Between a lamp's tilt joint and its glass shade, a decorative cover has to hide the holder and the shade's neck. Its floor is clamped on a 14 mm seat with an M10 thread through it. Inside, an 18 mm lock washer lies on the floor, then the holder, 31 mm across with a 43 mm shoulder under the glass. Measured from the inner face of the floor, the glass neck starts at 18.9 mm. It is 54 mm across and 6.2 mm long, then flares at about 49 degrees from the axis. The glass can sit 0.75 mm off centre and must never touch the cover. It is seen from all sides, in aged brass. 20,000 a year are wanted.

I draw the cup from 0.6 mm DC01 sheet and press the flutes into its dome. There are 18, up to 2.4 mm deep. Even along their valleys the radius keeps growing toward the mouth, so the punch can leave.

The straight part is 59 mm across, 57.8 mm inside, which leaves 1.9 mm round the neck. The mouth turns out into a small lip of 63 mm. It stops at 26.5 mm from the seat, just past the start of the flare. The glass is nearest there: 1.4 mm when centred, and about 0.7 mm with its 0.75 mm shift and the 0.25 mm of play in the cup's own hole.

A shallow well, 2 mm deep and 15.5 mm across at its floor, takes the 14 mm seat and hides the joint line. Its hole is 10.5 mm for the M10 thread. Brass plating follows trimming.

The part in FreeCAD (millimetres):

```python
"""Cup. Z = 0 is the floor's outer face, on the seat; the inner face, from which the brief measures, is at Z = 0.6. The mouth is toward +Z."""

import math

import FreeCAD as App
import Part
from FreeCAD import Vector

THREAD_HOLE = 10.5
CUP_D, CUP_LIP_D, CUP_SHOULDER, CUP_H, FLUTES = 59, 63, 13.5, 26.5, 18
CUP_DOME = [(11, -2, 0), (15, -0.5, 1.2), (19, 2.8, 2), (22.8, 7.2, 2.4), (25.4, 11.2, 2.2), (26.8, CUP_SHOULDER, 0)]
CUP_T, CUP_WELL_D, CUP_WELL_MOUTH = 0.6, 15.5, 20  # sheet, and the well's width at its floor and at its mouth


def turned(outline):
    """The solid that an outline of (radius, height, corner radius) sweeps about Z."""
    points = [Vector(point[0], 0, point[1]) for point in outline]
    half = Part.Face(Part.makePolygon(points + points[:1]))
    solid = half.revolve(Vector(0, 0, 0), Vector(0, 0, 1), 360)
    for r, z, corner in [point for point in outline if any(point[2:])]:
        edges = [
            edge
            for edge in solid.Edges
            if isinstance(edge.Curve, Part.Circle)
            and abs(edge.Curve.Radius - r) < 1e-5
            and abs(edge.Curve.Center.z - z) < 1e-5
        ]
        solid = solid.makeFillet(corner, edges)
    return solid


def fluted_dome(inset):
    """The dome's outside, or its inside, which lies inset away square to it."""
    rows = []
    for r, z, flute in CUP_DOME:
        row = []
        for k in range(4 * FLUTES):
            radius, angle = r - flute * (0, 0.5, 1, 0.5)[k % 4], math.radians(k * 90 / FLUTES)
            row.append(Vector(radius * math.cos(angle), radius * math.sin(angle), z))
        rows.append(row)
    if inset:
        skin = [face for face in fluted_dome(0).Faces if isinstance(face.Surface, Part.BSplineSurface)][0]

        def inner(point):
            u, v = skin.Surface.parameter(point)
            normal = skin.normalAt(u, v)
            return point + (Vector(0, 0, 1) - normal) * (inset / (1 - normal.z))

        rows = [[inner(point) for point in row] for row in rows]
    wires = []
    for row in rows:
        curve = Part.BSplineCurve()
        curve.interpolate(Points=row, PeriodicFlag=True, Parameters=[float(k) for k in range(len(row) + 1)])
        wires.append(Part.Wire([curve.toShape()]))
    return Part.makeLoft(wires, True, False, False, 8)


def cup_form(inset):
    """All that lies within the cup's outer face (inset 0) or its inner face (inset CUP_T)."""
    shift, lip, crown = 0.4 * inset, CUP_H - CUP_T + inset, CUP_DOME[0][1]
    bowl = turned([
        (0, CUP_SHOULDER + inset),
        (CUP_D / 2 - inset, CUP_SHOULDER + inset, 1.8 - inset),
        (CUP_D / 2 - inset, lip, 1.2 + inset),
        (CUP_D / 2 + 8, lip),
        (CUP_D / 2 + 8, CUP_H + 5),
        (0, CUP_H + 5),
    ])
    well = turned([
        (0, inset),
        (CUP_WELL_D / 2 + shift, inset, 1.2 + inset),
        (CUP_WELL_MOUTH / 2 + shift, crown + inset),
        (0, crown + inset),
    ])
    return fluted_dome(inset).fuse(bowl).cut(well)


base = Vector(0, 0, -2 * CUP_H)
trim = Part.makeCylinder(CUP_LIP_D / 2, 4 * CUP_H, base).cut(Part.makeCylinder(THREAD_HOLE / 2, 4 * CUP_H, base))
cup = cup_form(0).cut(cup_form(CUP_T)).common(trim)

result = cup
Part.show(result)
```
